Two of these work back to back in the cross cylinder of a miniature gripper, and each pushes one jaw shut. Distances are from the middle of the cylinder, outward.

- Cylinder: 6 mm bore, anodised aluminium, unbroken out to 5.1 mm. A rib with a 5.6 mm bore reaches out to 0.3 mm; the piston may land on it. Air enters at the middle through a 2 mm passage, at up to 6 bar.
- Seal: a bought lip seal, 6 x 3.5 x 1.5 mm, which must stay in the unbroken bore and clear of the passage. It is stretched on from the outer end.
- Jaw: an aluminium tail, 3 mm wide with a 1.2 mm end radius, bears on the outer end. Contact starts at 5.02 mm and moves out by 2.06 mm, wandering up to 0.4 mm off the axis. Force 17 N.
- 5 to 70 °C, greased; must slide freely, as a weak spring returns it.
- 3,000 a year.

Low friction against anodised aluminium matters most, because the return spring is weak. Acetal slides well and turns cleanly in one chucking from bar.

The diameter is 5.92 mm. From 20 to 70 °C acetal grows by about 0.03 mm across, so 0.05 mm of clearance remains with the bore's own growth.

At 4.9 mm long, the piston starts 0.12 mm from the middle. The seal's groove, 3.5 mm at the root and 1.7 mm wide, begins 1.1 mm from the air end. After 2.06 mm of stroke its outer wall is at 4.98 mm, still inside the unbroken 5.1 mm.

A 0.4 mm chamfer on the air end lands on the rib and lets air in between the pistons. The outer end has a 3.1 mm flat, wide enough for the tail's 3 mm line of contact when it is 0.4 mm off the axis. The pressure there is about 70 MPa, local and in compression. Round the flat, a 30° crown leads the seal on.

The part in build123d (millimetres):

```python
"""Piston. The air acts at z = 0; the tail bears on the flat at the other end."""

from math import radians, tan
from build123d import *

BORE_D = 6  # H8 once anodised: cylinder for 6 mm piston seals
PISTON_D = BORE_D - 0.08  # still free at 80 C
PISTON_L = 4.9
PISTON_CHAMFER = 0.4  # leads the piston in, lands on the rib and lets the air between the pistons
ANVIL_D = 3.1  # flat on which the tail bears
CROWN_ANGLE = 30
CROWN_Z = PISTON_L - (PISTON_D - ANVIL_D) / 2 * tan(radians(CROWN_ANGLE))
GROOVE_D = 3.5  # gland for a pneumatic piston lip seal 6 x 3.5 x 1.5
GROOVE_W = 1.7
GROOVE_Z = 1.1

r = PISTON_D / 2
with BuildPart() as piston:
    with BuildSketch(Plane.XZ):
        Polygon((0, 0), (r - PISTON_CHAMFER, 0), (r, PISTON_CHAMFER), (r, CROWN_Z), (ANVIL_D / 2, PISTON_L), (0, PISTON_L), align=None)
        with Locations((GROOVE_D / 2, GROOVE_Z)):
            Rectangle(r, GROOVE_W, align=Align.MIN, mode=Mode.SUBTRACT)
    revolve(axis=Axis.Z)

result = piston.part
```
